- Job: join the front of a delivery robot's chassis and carry what sits above the floor plate.
- Datum: mid-plane, drive axle, top of the floor plate. Distances run forward from the axle.
- Floor plate: M5 threads at ±42, 185. M4 screws of a contact block, which stands 4 mm above the plate, pass at ±20, 187.
- Two pillars: inner faces at ±94, each with an M6 thread at 62 forward, 40 up. They are screwed down after the bridge, with 0.3 mm of play each way, and then dowelled.
- Bumper beam: top face 57 up, M5 threads at ±62, 132 and ±30, 148. It can push rearward with 730 N.
- Battery keeper and electronics tray's spacers stand 61 up, on M4 screws at ±35, 98 and ±68, 150.
- Battery: front face at 51, reaching 75.5 up.
- Casters swivel about ±114, 136, sweeping a radius of 59 below the beam and moving 15 mm fore and aft. Their arms move beside the bridge, inner edges at ±79; their rear ends stand at 82, and swing back to 73 at 31 up.
- Indoors; 1,500 a year.

The bridge must reach from the floor plate to a level 57 mm higher, and tie two pillars. One 4 mm S235 blank does both: a shelf, a front leg with a foot, and two ears folded down against the pillars. It is laser cut, folded, tapped and powder coated.

Between the moving caster arms the shelf is 152 mm wide, which leaves 3 mm to each. Behind them it widens to the ears, whose front edges at 71 clear the swinging arms by 2 mm. Its rear edge at 53 leaves 2 mm to the battery. The leg is only 110 mm wide, because the casters sweep past its edges.

If the leg alone took the 730 N, its root would see 730 × 57 / (110 × 4² / 6) = 142 MPa, against a yield of 235. The ears share that load with the pillars.

Keeper and tray spacers screw into M4 threads in the shelf, so they can be fitted from above. The foot is 4 mm thick and also seats the contact block.

The part in CadQuery (millimetres):

```python
"""Front bridge; two ears tie it to the pillars. y runs forward from the axle, and z up from the shelf's underside, 57 above the floor plate.

In the constants, heights count from the ground, and a negative y also lies forward of the axle.
"""

import cadquery as cq

CLEAR = {3: 3.4, 4: 4.5, 5: 5.5, 6: 6.6}  # ISO 273 medium
PLATE_Z = 37
PLATE_T = 6
PLATE_TOP = PLATE_Z + PLATE_T
CARRIER_X = 135
CARRIER_W = 30
PILLAR_W = 25
PILLAR_X = CARRIER_X - CARRIER_W / 2 - 1 - PILLAR_W / 2
PILLAR_TIE = (-62, 83)
CASTER_H = 100
BRIDGE_T, BRIDGE_Y, BRIDGE_LEG, FRONT_SHELF = 4, (87, 161), 55, 76  # the last two are half widths
OUTER_FEET = [(-42, 185), (42, 185)]
BEAM_SCREWS = [(x, -y) for w, y in ((62, -132), (30, -148)) for x in (-w, w)]
KEEPER_SCREWS = [(x, BRIDGE_Y[0] + 11) for x in (-35, 35)]
TRAY_SPACER = (68, 150)
BLOCK_SCREWS = [(-20, 187), (20, 187)]


def both_sides(half):
    return [*half, *((-x, z) for x, z in reversed(half))]


def holes(d, places):
    """Cutters for round holes of diameter d, upright through the whole part."""
    return cq.Workplane("XY").pushPoints(places).circle(d / 2).extrude(CASTER_H, both=True)


BRIDGE_THREADS = both_sides([TRAY_SPACER]) + KEEPER_SCREWS


def bridge_leg():
    """The front flange, bent down at an inner radius of t; its foot is bent outward again."""
    t, height, foot = BRIDGE_T, PLATE_TOP - CASTER_H, 26
    return (
        cq.Workplane("YZ", origin=(0, BRIDGE_Y[1], 0))
        .moveTo(-t, 0)
        .lineTo(0, 0)
        .tangentArcPoint((t, -t))
        .lineTo(t, height + 2 * t)
        .tangentArcPoint((2 * t, -2 * t))
        .lineTo(2 * t + foot, height)
        .lineTo(2 * t + foot, height + t)
        .lineTo(3 * t, height + t)
        .tangentArcPoint((-t, t))
        .lineTo(2 * t, -t)
        .tangentArcPoint((-2 * t, 2 * t))
        .lineTo(-t, t)
        .close()
        .extrude(BRIDGE_LEG, both=True)
    )


def bridge_ear(x, y, height, half):
    """The ear on the +x side, bent down to z = height at an inner radius of t."""
    t = BRIDGE_T
    return (
        cq.Workplane("XZ", origin=(x, y, 0))
        .moveTo(-t, 0)
        .lineTo(0, 0)
        .tangentArcPoint((t, -t))
        .lineTo(t, height)
        .lineTo(2 * t, height)
        .lineTo(2 * t, -t)
        .tangentArcPoint((-2 * t, 2 * t))
        .lineTo(-t, t)
        .close()
        .extrude(half, both=True)
    )


(y, z), x, ear = PILLAR_TIE, PILLAR_X - PILLAR_W / 2 - 2 * BRIDGE_T, 9

shelf = (
    cq.Workplane("XY")
    .polyline(both_sides([(x, -y - ear), (x, ear - y), (FRONT_SHELF, ear - y), (FRONT_SHELF, BRIDGE_Y[1])]))
    .close()
    .extrude(BRIDGE_T)
    .edges("|Z")
    .filter(lambda e: abs(e.Center().x) < FRONT_SHELF + 1)
    .fillet(4)
)

right_ear = bridge_ear(x, -y, z - ear - CASTER_H, ear)
tie_hole = (
    cq.Workplane("YZ")
    .center(-y, z - CASTER_H)
    .circle(CLEAR[6] / 2)
    .extrude(PILLAR_X, both=True)
)

result = (
    shelf.union(bridge_leg())
    .union(right_ear)
    .union(right_ear.mirror("YZ"))
    .cut(tie_hole)
    .cut(holes(CLEAR[5], OUTER_FEET + BEAM_SCREWS))
    .cut(holes(CLEAR[4], BLOCK_SCREWS))
    .cut(holes(4, BRIDGE_THREADS))
)
```
